Four capacitor elements work in parallel in an oil-filled case. This conductor joins their lower foil edges and brings the connection up to a fuse board.

Datum: centre of the group, at the foil edges.
- The elements are 106 mm wide and 18 mm thick, at 18.5 mm pitch. Every turn of foil must be reached.
- Insulating boards close the group 36.75 mm to each side and end 3.8 mm below the foil. Live metal must stay above their ends.
- The fuse board's top is 195 mm up, and its edge is 53 mm from centre. A resistor lead lands on this part 39 to 47 mm from centre, and a link wire at 47 mm.
- On the way up, the space is 54.5 to 56.1 mm from centre. The paper on its inner side starts 0.8 mm up.
- It carries 15.9 A, or 22.7 A at full overload, all day.
- It goes on from the side, after the fuse board.
- 1,800 a year.

Copper carries the current in a 1.6 mm gap and takes solder, helped by tin plating. The part is a T cut by laser from 0.76 mm sheet, then folded twice into a C that slides on from the side.

- The crossbar, 72.5 x 14 mm, lies under all four elements and clears the boards by 0.5 mm at each end. It is only 0.76 mm deep, so the boards still reach about 3 mm below it.
- The arm is 14 mm wide. 22.7 A / (14 x 0.76 mm) = 2.1 A/mm².
- The riser leaves 0.8 mm free in its gap. The folds have a 0.8 mm inside radius, so the lower one ends where the paper starts.
- The top turns back to 36 mm from centre. That puts 17 mm of it on the fuse board, enough for the resistor lead and the link side by side.

CAD program (CadQuery, mm):

```python
"""Return strip. Joins the lower foil edges of a group and brings them up to a tab on the fuse board.

Origin: centre of the group, at the strip's underside; the foil edges are at z = STRIP_T.
"""

import cadquery as cq

ELEMENT_W = 106
ELEMENT_T = 18
IN_GROUP = 4
FOIL_W = 174
FOIL_OUT = 5
ELEMENT_H = FOIL_W + 2 * FOIL_OUT
BOARD_T = 3
SEPARATOR_T = 0.5
MARGIN = 8  # separators, barriers and wrap stand this far above the foil
ELEMENT_PITCH = ELEMENT_T + SEPARATOR_T
GROUP_L = IN_GROUP * ELEMENT_PITCH - SEPARATOR_T
STRAP_T = 0.5
WRAP_T = 1
LINER_T = 2
STRIP_W, STRIP_T, STRIP_R, TAB_X = 14, 0.76, 0.8, 36
RISER_X = ELEMENT_W / 2 + STRAP_T + WRAP_T + STRIP_T / 2
PACK_Z = LINER_T + BOARD_T
FOIL_TOP = PACK_Z + STRIP_T + ELEMENT_H
FUSE_BOARD_Z = FOIL_TOP + MARGIN
RISER_H = FUSE_BOARD_Z + BOARD_T - PACK_Z
SLOT_PLAY = 1

outer_r = STRIP_R + STRIP_T
outer_x = RISER_X + STRIP_T / 2
inner_x = RISER_X - STRIP_T / 2
bend_x = outer_x - outer_r
top = RISER_H + STRIP_T

riser = (
    cq.Workplane("XZ")
    .lineTo(bend_x, 0)
    .tangentArcPoint((outer_r, outer_r))
    .lineTo(outer_x, top - outer_r)
    .tangentArcPoint((-outer_r, outer_r))
    .lineTo(TAB_X, top)
    .lineTo(TAB_X, RISER_H)
    .lineTo(bend_x, RISER_H)
    .tangentArcPoint((STRIP_R, -STRIP_R))
    .lineTo(inner_x, outer_r)
    .tangentArcPoint((-STRIP_R, -STRIP_R))
    .lineTo(0, STRIP_T)
    .close()
    .extrude(STRIP_W / 2, both=True)
)

strip = (
    cq.Workplane("XY")
    .box(STRIP_W, GROUP_L - SLOT_PLAY, STRIP_T, centered=(True, True, False))
    .union(riser)
)

result = strip
```
